- Closes the bearing eye at the end of a robot's levelling rod or balancer, and stops the rod from rolling about its own length.
- All heights are from the bearing's middle. The outer ring, 80 mm across, ends at 14 mm.
- The eye's face is at 22 mm and at least 112 mm across. It has an 80 mm bore and four M6 threads on 48 mm radius.
- Inside, a pin's head, 66 mm across, ends at 20 mm. It must run with 0.1 mm of play on a polymer thrust washer, 42 x 66 x 1.5, which the cap holds.
- The cap must keep the outer ring in its seat against 0.5 kN along the axis.
- Dust and splashes outside, bearing sealed for life.
- Eight per robot, 3,200 a year.

Forces are small and the number is fair, so this is a plain lathe part in 6061-T6, drilled in the same set-up and with no tooling.

A spigot 79.8 mm across and 8 mm long enters the eye and ends at the outer ring. Its 70 mm bore leaves a wall 4.9 mm thick, which presses on that ring alone and clears the 66 mm head by 2 mm all round.

The bore ends at 20.1 mm, which sets the 0.1 mm of play. Behind it a recess 66.3 mm across and 1.5 mm deep takes the washer flush. The recess centres it, so it needs no glue.

Behind the washer 6.4 mm of metal closes the eye. The flange is 110 mm across and 6 mm thick, just inside the eye's edge, with four 6.6 mm holes.

The part in CadQuery (millimetres):

```python
"""Eye cap."""

import cadquery as cq

EDGE = 0.6
CLEAR = {3: 3.4, 4: 4.5, 5: 5.5, 6: 6.6, 8: 9, 10: 11, 12: 13.5, 16: 17.5, 20: 22}
SPHERICAL = (40, 80, 28)  # ISO 15 22208, sealed
EYE_W = 44
EYE_SHOULDER = 70
CAP_D = 110
CAP_T = 6
CAP_BOLT_R = 48
PIN_HEAD = 6
THRUST, THRUST_PLAY = (42, 66, 1.5), 0.1  # ISO 6525 thrust washer between a pin's head and its cap

THRUST_Z = SPHERICAL[2] / 2 + PIN_HEAD + THRUST_PLAY

bottom, flange, top = SPHERICAL[2] / 2, EYE_W / 2, EYE_W / 2 + CAP_T
spigot_r, cap_r = (SPHERICAL[1] - 0.2) / 2, CAP_D / 2
shoulder_r, thrust_r = EYE_SHOULDER / 2, (THRUST[1] + 0.3) / 2

# half section of (radius, z), with every outer edge chamfered
outline = [
    (0, top),
    (0, THRUST_Z + THRUST[2]),
    (thrust_r, THRUST_Z + THRUST[2]),
    (thrust_r, THRUST_Z + EDGE),
    (thrust_r + EDGE, THRUST_Z),
    (shoulder_r, THRUST_Z),
    (shoulder_r, bottom + EDGE),
    (shoulder_r + EDGE, bottom),
    (spigot_r - EDGE, bottom),
    (spigot_r, bottom + EDGE),
    (spigot_r, flange),
    (cap_r - EDGE, flange),
    (cap_r, flange + EDGE),
    (cap_r, top - EDGE),
    (cap_r - EDGE, top),
]

result = (
    cq.Workplane("XZ")
    .polyline(outline)
    .close()
    .revolve(360, (0, 0, 0), (0, 1, 0))
    # screw holes
    .faces(">Z")
    .workplane(origin=(0, 0, 0))
    .polarArray(CAP_BOLT_R, 45, 360, 4)
    .hole(CLEAR[6])
)
```
